One finger works this trigger on a pneumatic riveting gun. Origin: the pivot, a 2 mm pin fixed across a slot 13.9 mm wide there and 13.3 mm at its foot. The slot's walls end 8 mm above the pivot, where they reach 3.8 mm ahead of it. Directions: forward and up along the nose.

- Valve pin: its tip is 1.2 mm ahead and 13.9 mm below. It pushes forward, 9° downward, with 10 N and must be driven back 2.9 mm, a 12° swing, where the valve stops it. Its spring returns the trigger.
- Rest stop: the head has a flat front face 5.5 mm behind the pivot, from 8.5 mm upward. Let the trigger reach it only after the valve has shut, within 3°.
- Sensor: 4 mm across, range 1.5 mm, facing forward, 4.8 mm behind, 11.7 mm above and 10.8 mm to the right. It slides in its hole to set the gap. It must see steel at rest and lose it when the trigger is pulled.
- Overhead: a 36 mm round clamp, centred 29.5 mm above, from 1.5 mm behind to 6.5 mm ahead.

Indoor use, oily hands, 600 a year.

Acetal slides on a steel pin without grease and stands oil, and moulding gives the finger a smooth curve. The mould opens along the nose, so the faces have 1° of draft that way; the pivot hole, 2.1 mm, is drilled across afterwards.

The body is 13 mm wide for the slot. It is hollow behind, with two 2.5 mm cheeks on the pin. The blade is hollowed to a 26.5 mm radius and crowned across its width. Its face ends 17.6 mm below the pivot, so the finger presses about 10 mm below, and the valve's 10 N becomes 10 × 13.5 / 10 = 13.5 N.

A small pad, 3 by 4 mm, meets the valve pin. A heel at the top stops 0.55 mm short of the head's face, which leaves the free play.

The sensor needs steel, so a wing reaches out to the right, under the clamp, with a 2.5 mm hole for an M2.5 × 10 steel screw, its head in front and a nut behind. The screw's end stands 0.8 mm from the sensor at rest. At 10.9 mm above the pivot the screw moves 2.3 mm in a full pull, well out of range. The wing tips down as it goes and clears the right wall's front corner by less than 0.1 mm, which is less than a moulding varies. Its underside must be raised 0.3 mm (`WING_GAP` 0.9), or it may stop the trigger before the valve does.

The model, in CadQuery:

```python
"""Trigger. x (u in the names) runs forward along the nose, y to the left and z (w) up.

The origin is on the nose's axis, so the pivot lies at x = 23.5, z = -29.5.
"""

import math
import cadquery as cq

DRAFT = 1
GRIP_TOP_W = -21.5  # the top of the slot's walls
TRIGGER_U = 23.5
TRIGGER_W = -29.5
TRIGGER_HALF = 6.5
BLADE_CENTRE, BLADE_R, BLADE_T, BLADE_CROWN, BLADE_END = (55, -29), 26.5, 3.4, 1.6, 43  # the trigger is sized in u and w
CHEEK_Y, CHEEK_EDGE = 4, [(21, -32), (27, -37)]
PAD_U, PAD_W, PAD_L = 24.7, -43.4, 5.2  # where the trigger meets its valve's pin
WING_U, WING_T, WING_GAP = (21, 29.5), 2.7, 0.6
HEEL_U = 18.55
STRIKER_Y, STRIKER_W, STRIKER_BLOCK, STRIKER_TOP = -11.5, -18.6, (-14.3, -8.7), -16.2


def trigger_moulding():
    (rear, front), (centre_u, centre_w), (outer, inner) = WING_U, BLADE_CENTRE, STRIKER_BLOCK
    under, roof, slope = GRIP_TOP_W + WING_GAP, GRIP_TOP_W + WING_T, math.tan(math.radians(DRAFT))

    # it carries the striker screw
    block = (
        cq.Workplane("YZ", origin=(rear, 0, 0))
        .polyline([(outer, under), (inner, under), (inner, STRIKER_TOP - 1), (inner - 1, STRIKER_TOP), (outer, STRIKER_TOP)])
        .close()
        .extrude(front - rear, taper=DRAFT)
    )
    arm = (
        cq.Workplane("YZ", origin=(rear, 0, 0))
        .polyline([(inner - 1, under), (-CHEEK_Y - 1, under), (-CHEEK_Y - 1, roof), (inner - 1, roof)])
        .close()
        .extrude(front - rear, taper=DRAFT)
    )
    wing = block.union(arm)

    # two cheeks carry the pin
    cheeks = (
        cq.Workplane("XZ")
        .polyline([(rear, roof), *CHEEK_EDGE, (centre_u - BLADE_R - 1, roof)])
        .close()
        .extrude(TRIGGER_HALF + 1, both=True)
        .cut(trigger_hollow())
    )

    # the crowned blade
    apex, edge, half = centre_u - BLADE_R, centre_u - BLADE_R - BLADE_CROWN, TRIGGER_HALF + 0.2
    blade = (
        cq.Workplane("XY", origin=(0, 0, centre_w))
        .moveTo(edge, -half)
        .threePointArc((apex, 0), (edge, half))
        .lineTo(apex - BLADE_T, half)
        .lineTo(apex - BLADE_T, -half)
        .close()
        .revolve(360, (centre_u, 0, 0), (centre_u, 1, 0))
    )

    # its two ends
    end = math.radians(BLADE_END)
    tip_u, tip_w = centre_u - 40 * math.cos(end), centre_w - 40 * math.sin(end)
    ends = (
        cq.Workplane("XZ")
        .polyline([(rear, roof), (rear, tip_w), (tip_u, tip_w), BLADE_CENTRE, (centre_u, roof - slope * (centre_u - rear))])
        .close()
        .extrude(20, both=True)
    )

    # draft on its sides
    sides = (
        cq.Workplane("XY")
        .polyline([
            (rear, -TRIGGER_HALF),
            (rear + 20, 20 * slope - TRIGGER_HALF),
            (rear + 20, TRIGGER_HALF - 20 * slope),
            (rear, TRIGGER_HALF),
        ])
        .close()
        .extrude(-60)
    )

    # the pad over the valve's pin
    spread = 2 * PAD_L * slope
    pad = (
        cq.Workplane("YZ", origin=(PAD_U, 0, PAD_W))
        .rect(3, 4)
        .workplane(offset=PAD_L)
        .rect(3 + spread, 4 + spread)
        .loft(ruled=True)
    )

    # the heel
    heel = (
        cq.Workplane("ZY", origin=(rear, 0, GRIP_TOP_W + WING_T / 2))
        .rect(WING_T - 0.2, 6)
        .extrude(rear - HEEL_U, taper=DRAFT)
    )

    return cheeks.union(blade).intersect(ends).intersect(sides).union(pad).union(heel).union(wing)


def trigger_hollow():
    """The room between the trigger's cheeks."""
    return (
        cq.Workplane("YZ", origin=(WING_U[0], 0, GRIP_TOP_W - 18 / 2))
        .rect(2 * CHEEK_Y, 18)
        .extrude(8, taper=DRAFT)
    )


pivot_hole = cq.Workplane("XZ", origin=(TRIGGER_U, 0, TRIGGER_W)).circle(2.1 / 2).extrude(10, both=True)
striker_hole = (
    cq.Workplane("YZ", origin=(WING_U[0], STRIKER_Y, STRIKER_W))
    .circle(2.5 / 2)
    .extrude(WING_U[1] - WING_U[0] + 1)
)

result = trigger_moulding().cut(pivot_hole).cut(striker_hole)
```
